Needed 300 times a year, this part hangs under the turntable of a desktop robot arm and ties it to the inner ring of its swing bearing, against 2.5 N m of tilt at 10 to 35 °C. With the turntable's underside as zero and down as negative, a 2 mm spacer and then the inner ring (50 mm bore, 5 mm wide, possibly 0.12 mm under, shoulder up to 53 mm) fill the space to −7 mm. The turntable is 5 mm thick with a 22 mm bore and four 4.5 mm holes on a 32 mm circle, above which a gearbox has M4 threads 9.5 mm deep and a pilot that takes up the top 2 mm of the bore; a fixed boss of 17 mm diameter comes up the middle to −1 mm, and a fixed floor, with four 8.5 mm holes on the same 32 mm circle to let M4 screws through from below, lies at −10 mm.

The gearbox's own M4 screws can do two jobs: hold the gearbox and draw this part up, so that a shoulder clamps ring and spacer against the turntable. For that the top face stays 0.3 mm off the turntable, and a bearing 0.12 mm narrow is still gripped.

The seat is 49.98 mm, a slide fit in the bearing. Steel keeps that fit: aluminium would grow 50 × 11e-6 × 15 = 0.008 mm more than the bearing between 20 and 35 °C, nearly half the play. It is turned from bar in two chuckings, drilled on the mill and blackened.

The 53 mm shoulder is 2 mm thick and ends at −9 mm, 1 mm above the floor. Pockets 7.5 mm wide and 4.2 mm deep sink the 4 mm screw heads and leave 4.5 mm of steel above them. A 21.96 mm pilot centres it in the turntable, and the 19 mm bore clears the boss by 1 mm all round.

The part in CadQuery (millimetres):

```python
"""Spigot. The gearbox's screws draw it up, so that its shoulder clamps the bearing's inner ring and spacer to the turntable, whose underside is z = 0."""

import cadquery as cq

SLIP = 0.02
PILOT_PLAY = 0.04
NIP = 0.3  # left open where screws must squeeze a bearing's ring, which may be under its width
CHAMFER = 0.3
CLEAR = {2: 2.4, 2.5: 2.9, 3: 3.4, 4: 4.5}  # clearance holes, ISO 273
SLEW_BORE = 50
SLEW_SHOULDERS = (53, 58)
SPIGOT_H, SPIGOT_SHOULDER, SPIGOT_BORE, SPIGOT_POCKET = 9, 2, 19, (7.5, 4.2)
GEAR_PILOT_D = 22
GEAR_PILOT_H = 2
GEAR_BOLT_R = 16


def half_section(*points):
    """Sketch of (radius, z) points, to revolve about Z."""
    return cq.Workplane("XZ").polyline(points).close()


seat, race, pilot, bore, c = (SLEW_BORE - SLIP) / 2, SLEW_SHOULDERS[0] / 2, (GEAR_PILOT_D - PILOT_PLAY) / 2, SPIGOT_BORE / 2, CHAMFER
shoulder = SPIGOT_SHOULDER - SPIGOT_H
spigot = (
    half_section((bore, -SPIGOT_H), (race, -SPIGOT_H), (race, shoulder), (seat, shoulder), (seat, -NIP - c), (seat - c, -NIP),
                 (pilot, -NIP), (pilot, GEAR_PILOT_H - c), (pilot - c, GEAR_PILOT_H), (bore, GEAR_PILOT_H))
    .revolve(360, (0, 0, 0), (0, 1, 0))
    .faces("<Z").workplane(origin=(0, 0, -SPIGOT_H))
    .polarArray(GEAR_BOLT_R, 45, 360, 4)
    .cboreHole(CLEAR[4], SPIGOT_POCKET[0], SPIGOT_POCKET[1])
)

result = spigot
```
